A dial on a robotic mower sets the cutting height. This part sits on the dial's shaft and lifts the cutter, which rests on it with a finger.

Axis: the shaft. Heights in mm above the fixed post on which the part stands:
- Shaft: 8 mm, with a 3 × 16 cross pin at height 40. It is lowered into the part from above. With the finger at height 27, the pin lies square to the finger's direction.
- Finger: glass-filled nylon, its tip 22 to 29 from the axis, in one fixed direction. It must rise from 7 to 37, by 1 mm for each 10° that the dial turns counterclockwise, seen from above.
- A spring pushes a 6 mm ball up against the part's underside, 18 from the axis, opposite the finger. The dial should click every 5 mm of height.
- A fixed stop post, 7 thick, stands 35 from the axis, a quarter turn counterclockwise from the finger seen from above, and reaches height 5. The dial must not turn beyond its range.
- Load: 20 N on the finger; turned by hand.
- No grease. 50,000 a year.

A rise of 30 mm at 1 mm per 10° takes 300°, nearly a full turn, so the ramp is the top edge of a round wall. The wall runs about 25 mm from the axis, under the finger. I mould it in acetal, which slides dry on nylon.

The ramp rises 5.7 mm per radian, a slope of 13°. At a friction of 0.2 the load could just push it back, so the detent has to hold it. Seven holes of 4.8 mm in the 3 mm base plate lie 50° apart, one for each 5 mm of height, and the ball sinks 1.2 mm into them. To raise 20 N takes about 0.2 N m, easy by hand.

A lug on the plate's edge, 48° wide, meets the stop post from both sides and leaves exactly 300°. The hub rises to 44 mm and has a slot, open at the top, into which the shaft's cross pin drops. Its long 8.1 mm bore is drilled after moulding, because a draft would let the cam wobble.

CAD program (CadQuery, mm):

```python
"""Height cam, drawn with the finger at height 27.

Its underside, height 0, lies at z = 146; the finger is toward -y, the ball toward +y and the stop post toward +x.
"""

import math
import cadquery as cq

WALL = 3  # base plate
CORE_DRAFT = 0.6  # hub, its slot and the gap in the wall
CUT_LOW = 30
CUT_DRAWN = 50
CUT_HIGH = 60
DIAL_PER_MM = 10
DIAL_RANGE = ((CUT_LOW - CUT_DRAWN) * DIAL_PER_MM, (CUT_HIGH - CUT_DRAWN) * DIAL_PER_MM)
DIAL_SHAFT = 8
SHAFT_FOOT = 135
SHAFT_PIN = 51
CAM_Z, CAM_RADIUS, CAM_RAMP, CAM_STOP = 146, 27, 173, 35
DETENT_CIRCLE = 18
DETENT_HOLE = 4.8
DETENT_STEP = 50


def polar(radius, angle):
    return (radius * math.cos(math.radians(angle)), radius * math.sin(math.radians(angle)))


def slope(angle):
    return math.tan(math.radians(angle))


def level(z):
    return cq.Workplane("XY", origin=(0, 0, z))


def lathe(profile):
    """Revolves a profile of corners (radius, level) about the z axis."""
    return cq.Workplane("XZ").polyline(profile).close().revolve(360, (0, 0), (0, 1))


rise, first, sweep = 1 / DIAL_PER_MM, 270 - DIAL_RANGE[1] - 15, DIAL_RANGE[1] - DIAL_RANGE[0] + 30
top, slot = CAM_RAMP + (270 - first) * rise, SHAFT_FOOT + SHAFT_PIN
half = (360 - DIAL_RANGE[1] + DIAL_RANGE[0]) / 2 - math.degrees(math.asin(3.56 / CAM_STOP))
lug = 180 - (DIAL_RANGE[0] + DIAL_RANGE[1]) / 2

# wall with its ramp and gap
wall = lathe([
    (CAM_RADIUS - 3.4, CAM_Z + WALL),
    (CAM_RADIUS + 0.4, CAM_Z + WALL),
    (CAM_RADIUS - 0.2, top + 2),
    (CAM_RADIUS - 2.8, top + 2),
])
rails = [
    cq.Edge.makeSpline([
        cq.Vector(*polar(r, first + sweep * k / 44), top - sweep * k / 44 * rise) for k in range(45)
    ])
    for r in (CAM_RADIUS - 5, CAM_RADIUS + 2)
]
above_ramp = cq.Solid.extrudeLinear(cq.Face.makeRuledSurface(*rails), cq.Vector(0, 0, 60))
gap = (
    level(CAM_Z + WALL)
    .polyline([polar(15, first - 33), polar(40, first - 33), polar(40, first + 3), polar(15, first + 3)])
    .close()
    .extrude(top + 3 - CAM_Z - WALL, taper=-CORE_DRAFT)
)
wall = wall.cut(cq.Workplane(obj=above_ramp)).cut(gap)

# base plate with the stop lug
plate = level(CAM_Z).circle(CAM_RADIUS + 3).extrude(WALL)
stop = (
    level(CAM_Z)
    .polyline([
        polar(25, lug - half),
        polar(CAM_STOP + 1, lug - half),
        polar(CAM_STOP + 1, lug),
        polar(CAM_STOP + 1, lug + half),
        polar(25, lug + half),
    ])
    .close()
    .extrude(WALL)
)

# hub
hub_height = slot + 4 - CAM_Z - WALL
hub = lathe([
    (0, CAM_Z + WALL),
    (8 + hub_height * slope(CORE_DRAFT), CAM_Z + WALL),
    (8, slot + 4),
    (0, slot + 4),
])

bore = level(CAM_Z).circle((DIAL_SHAFT + 0.1) / 2).extrude(slot + 4 - CAM_Z)
pin_slot = level(slot - 1.5).rect(20, 3.1).extrude(5.5, taper=-CORE_DRAFT)
detents = (
    level(CAM_Z)
    .pushPoints([polar(DETENT_CIRCLE, 90 - a) for a in range(DIAL_RANGE[0], DIAL_RANGE[1] + 1, DETENT_STEP)])
    .circle(DETENT_HOLE / 2)
    .extrude(WALL)
)

result = plate.union(stop).union(wall).union(hub).cut(bore).cut(pin_slot).cut(detents)
```
